- Carries one brushless motor on top of a drone's arm. Datum: motor axis; x along the arm.
- Motor above: base 36 mm across, four M3 threads 4 mm deep on a 25 mm circle at 45° to the arm, screwed from below with M3 × 6. Its 12 mm pilot stands 1 mm proud, and its 4 mm shaft ends 3.5 mm below the base.
- Arm below: a 20 mm tube in two clamps at x = ±22, each 33 mm wide and 7 mm long. Their tops lie 3 mm above the tube's crown.
- Clamp bolts: M3 × 35 at x = ±22, y = ±13. They also pass 26 mm of clamp and a 2 mm plate underneath, and need 4 mm for the nut.
- Thrust 22 N upward, torque 0.4 N m.
- 120 a year, flown in dry weather.

The bolts leave at most 3 mm for this plate: 35 less 26, 2 and 4. Two millimetres of 6061 sheet is enough. With 22 N in the middle of a 44 mm span, the net section beside the pilot hole sees about 14 MPa. It also lets the M3 × 6 screws use the full 4 mm of thread in the motor, and keeps the shaft's end 1.5 mm above the tube.

The plate is laser-cut in one pass. A 51 × 33 mm rectangle covers both clamps. In the middle it swells to a 38 mm circle, so that the 36 mm base is supported all round, and the joints between the two shapes are rounded by 3.5 mm.

The pilot sits in a 12.3 mm hole, with 0.15 mm of room all round. It is the motor's four screws that centre it, since they have only about 0.1 mm round them. All eight screw holes are 3.2 mm.

The model, in FreeCAD:

```python
"""Motor plate."""

import math

import FreeCAD as App
import Part
from FreeCAD import Vector

M3_CLEAR = 3.2
PLATE_T = 2
CLAMP_W = 33
BOLT_SPAN = 26
MOUNT_CLAMPS = 44
MOUNT_L, MOUNT_CORNER, MOUNT_BELLY_D = 51, 3.5, 38
MOTOR_CIRCLE = 25  # four M3 on a 25 mm circle, the usual face of this motor size
PILOT_D = 12
PILOT_PLAY = 0.3


def upright_edges(shape):
    return [e for e in shape.Edges if abs(e.CenterOfMass.z - PLATE_T / 2) < 0.01]


plate = Part.makeBox(MOUNT_L, CLAMP_W, PLATE_T, Vector(-MOUNT_L / 2, -CLAMP_W / 2, 0))
plate = plate.makeFillet(MOUNT_CORNER, upright_edges(plate))
plate = plate.fuse(Part.makeCylinder(MOUNT_BELLY_D / 2, PLATE_T)).removeSplitter()
belly_corners = [
    e for e in upright_edges(plate)
    if abs(e.CenterOfMass.x) < MOUNT_BELLY_D / 2
    and abs(abs(e.CenterOfMass.y) - CLAMP_W / 2) < 0.01
]
plate = plate.makeFillet(MOUNT_CORNER, belly_corners)

holes = [Part.makeCylinder((PILOT_D + PILOT_PLAY) / 2, PLATE_T + 2, Vector(0, 0, -1))]
for x in (-MOUNT_CLAMPS / 2, MOUNT_CLAMPS / 2):
    for y in (-BOLT_SPAN / 2, BOLT_SPAN / 2):
        holes.append(Part.makeCylinder(M3_CLEAR / 2, PLATE_T + 2, Vector(x, y, -1)))
for angle in (45, 135, 225, 315):
    x = MOTOR_CIRCLE / 2 * math.cos(math.radians(angle))
    y = MOTOR_CIRCLE / 2 * math.sin(math.radians(angle))
    holes.append(Part.makeCylinder(M3_CLEAR / 2, PLATE_T + 2, Vector(x, y, -1)))

result = plate.cut(holes)
Part.show(result)
```
